After a motor change, a fitter sets three joints of a robot's wrist back to zero by eye. Each joint needs a pair of these, one on either side of the gap between the turning parts.

- They sit on round surfaces about the joint's axis, the smallest 129 mm in radius.
- The narrowest bare band is 28 mm wide along the axis.
- Facing marks are 7 to 15 mm apart, and the fitter sights from one to the other.
- The reading should be good to about 0.1° on the smallest radius.
- The surfaces are painted or blackened and can't be drilled, as some have oil or grease behind them.
- Hosing, oil and solvent wipes; the mark must stay legible for the robot's life.
- Six per robot, 1800 a year.

A painted line would not survive the solvent, so the line is engraved in a small plate of 304 stainless steel. One laser engraves it and cuts it out.

The plate measures 16 × 8 × 0.76 mm. The line runs the full 16 mm, along the joint's axis, so two plates show two long lines that the eye can bring into one. It is 0.15 mm wide, which is 0.07° at a radius of 129 mm, and 0.3 mm deep, so it holds dirt or ink and stays visible.

Across the curve the plate is only 8 mm wide. On the smallest radius its edges stand 4² / (2 × 129) = 0.06 mm off the surface, which a film of adhesive fills. It can therefore stay flat and be glued on without drilling. The corners are rounded by 1 mm, so a cloth doesn't catch on them.

The part in build123d (millimetres):

```python
"""Zero mark."""

import math
from collections import namedtuple
from build123d import *

CLEARANCE = {3: 3.4, 4: 4.5, 5: 5.5, 6: 6.6, 8: 9, 10: 11, 12: 13.5, 16: 17.5, 20: 22, 24: 26}
Reducer = namedtuple("Reducer", "carrier body flange length discs front back pcd count screw groups rows row_screw dowels input bore hub ratio kg")
THIRDS, QUARTERS = (0, 120, 240), (0, 90, 180, 270)
REDUCERS = {
    "Base": Reducer(560, 660, 760, 250, 65, 140, 185, 715, 16, 20, (0, 180), ((470, 7, 15),), 20, (10, 213, (53, 233)), 150, 116, 0, 60, 520),
    "Shoulder": Reducer(370, 450, 530, 165, 43, 25, 55, 492, 18, 16, THIRDS, ((300, 4, 13), (240, 3, 16)), 16, (16, 135, (92, 268)), 60, 35, 90, 355, 185),
    "Elbow": Reducer(350, 410, 480, 228, 130, 69, 99, 445, 36, 16, THIRDS, ((250, 5, 13), (190, 4, 18)), 16, (10, 122, (60, 300)), 60, 35, 56, 355, 210),
    "Roll": Reducer(320, 392, 460, 175, 57, 72, 102, 428, 28, 12, THIRDS, ((230, 3, 16),), 16, (10, 122, (60, 300)), 96, 70, 10, 97, 126),
    "Bend": Reducer(280, 350, 420, 160, 53, 64, 94, 386, 20, 12, THIRDS, ((210, 4, 20),), 16, (10, 106, (60, 300)), 44, 20, 28, 280, 102),
    "Flange": Reducer(210, 262, 324, 130, 44, 37, 67, 296, 24, 10, QUARTERS, ((160, 2, 30),), 16, (10, 80, (45, 225)), 62, 45, 44, 240, 47),
}
MARK_SIZE = (16, 8)
MARK_SHEET = 0.76
MARK_LINE = (0.15, 0.3)
BOX_WIDTH = 460
BOX_HEIGHT = 176
BOX_SCREWS = [(u, v) for u in (-215, -72, 72, 215) for v in (-74, 74)]
SHIM = 1.9
GLAND_Z = 48
GLAND_PLATE = [(132, 44, 22), (-62, 72, 22), (-62, -72, 22), (132, -44, 22)]
GLAND_PLATE_SCREWS = [(-65, -76), (-65, 76), (105, -50), (105, 50)]
TIE_BAR_AT = (135, 0)
BRACKET_SCREWS = [(300, -190), (425, -165)]
HOLDERS = [(362, -168), (518, -222)]
HOLDER_TURN = 118
PANEL_SHEET, BRACKET_SHEET, GASKET = 4.76, 6.35, 2
BOARD_AT = (-105, 0)
BOARD_HOLES = [(u, v) for u in (-75, 0, 75) for v in (-45, 45)]
PANEL_SIZE = (456, 168)
MOTOR_SOCKETS, ROUND_SOCKETS, EARTH_STUD = [(74, 28), (74, -28)], [(172, 28), (172, -28)], (-12, -30)
SOCKET_CUTOUT, SOCKET_SCREWS = (112, 35), [(u, v) for u in (-65, 65) for v in (-16, 16)]  # heavy-duty connector, size 24 B
GLAND_EARS = [(-48, 0), (48, 0)]
HOLDER_FEET = [(0, -48), (0, 48)]


def polar(radius, angle):
    return radius * math.cos(math.radians(angle)), radius * math.sin(math.radians(angle))


def hull(circles, plane=Plane.XY, grow=0):
    """The outline of a band drawn round circles (u, v, radius), which are listed counter-clockwise."""
    if len(circles) == 1:
        return plane * Pos(circles[0][:2]) * Face(Wire.make_circle(circles[0][2] + grow))
    leaves = [math.atan2(b[1] - a[1], b[0] - a[0]) - math.acos((a[2] - b[2]) / math.dist(a[:2], b[:2])) for a, b in zip(circles, circles[1:] + circles[:1])]
    rim = lambda c, angle: Vector(c[0] + (c[2] + grow) * math.cos(angle), c[1] + (c[2] + grow) * math.sin(angle))
    edges = []
    for k, circle in enumerate(circles):
        wrap = (leaves[k] - leaves[k - 1]) % math.tau
        edges.append(Edge.make_three_point_arc(*(rim(circle, leaves[k - 1] + wrap * f) for f in (0, 0.5, 1))))
        edges.append(Edge.make_line(rim(circle, leaves[k]), rim(circles[(k + 1) % len(circles)], leaves[k])))
    return plane * Face(Wire(edges))


def corners(width, height, radius, at=(0, 0)):
    """The corner circles of a rounded rectangle."""
    return [(at[0] + u * (width / 2 - radius), at[1] + v * (height / 2 - radius), radius) for u, v in ((1, 1), (-1, 1), (-1, -1), (1, -1))]


def carrier_screws(size):
    return [polar(pcd / 2, group + step * (k - (count - 1) / 2)) for group in size.groups for pcd, count, step in size.rows for k in range(count)]


def carrier_dowels(size):
    _, radius, angles = size.dowels
    return [polar(radius, angle) for angle in angles]


def placed(points, at, turn=0):
    return [tuple(Vector(at) + Vector(p).rotate(Axis.Z, turn))[:2] for p in points]


Sheet = namedtuple("Sheet", "thickness outline holes windows threads", defaults=((), ()))
SHEETS = {
    "conduit_plate": Sheet(BRACKET_SHEET, GLAND_PLATE, [(CLEARANCE[10], GLAND_PLATE_SCREWS), (50, [(0, -GLAND_Z), (0, GLAND_Z)])], (),
                           [*[(6, placed(GLAND_EARS, (0, side * GLAND_Z))) for side in (-1, 1)], (10, [TIE_BAR_AT])]),
    "conduit_bracket": Sheet(BRACKET_SHEET, [(566, -197, 18), (405, -138, 18), (298, -192, 20), (472, -248, 18)], [(CLEARANCE[10], BRACKET_SCREWS)], (),
                             [(6, placed(HOLDER_FEET, at, HOLDER_TURN)) for at in HOLDERS]),
    "connector_panel": Sheet(PANEL_SHEET, corners(*PANEL_SIZE, 10), [(CLEARANCE[6], BOX_SCREWS), (4.2, placed(BOARD_HOLES, BOARD_AT)), (20.2, ROUND_SOCKETS)],
                             [corners(*SOCKET_CUTOUT, 2, at) for at in MOTOR_SOCKETS], [*[(4, placed(SOCKET_SCREWS, at)) for at in MOTOR_SOCKETS], (6, [EARTH_STUD])]),
    "panel_gasket": Sheet(GASKET, corners(*PANEL_SIZE, 10), [(CLEARANCE[6], BOX_SCREWS)], [corners(BOX_WIDTH - 60, BOX_HEIGHT - 56, 12)]),
    "shoulder_shim": Sheet(SHIM, [(0, 0, REDUCERS["Shoulder"].carrier / 2 - 1)], [(CLEARANCE[16], carrier_screws(REDUCERS["Shoulder"]) + carrier_dowels(REDUCERS["Shoulder"]))]),
    "zero_mark": Sheet(MARK_SHEET, corners(*MARK_SIZE, 1), []),
}


def flat_piece(sheet):
    with BuildPart() as piece:
        with BuildSketch():
            add(hull(sheet.outline))
            for window in sheet.windows:
                add(hull(window), mode=Mode.SUBTRACT)
            for d, points in (*sheet.holes, *sheet.threads):
                with Locations(points):
                    Circle(d / 2, mode=Mode.SUBTRACT)
        extrude(amount=sheet.thickness)
    return piece.part


with BuildPart() as mark:
    add(flat_piece(SHEETS["zero_mark"]))
    with BuildSketch(Plane.XY.offset(MARK_SHEET)):
        Rectangle(MARK_SIZE[0], MARK_LINE[0])
    extrude(amount=-MARK_LINE[1], mode=Mode.SUBTRACT)

result = mark.part
```
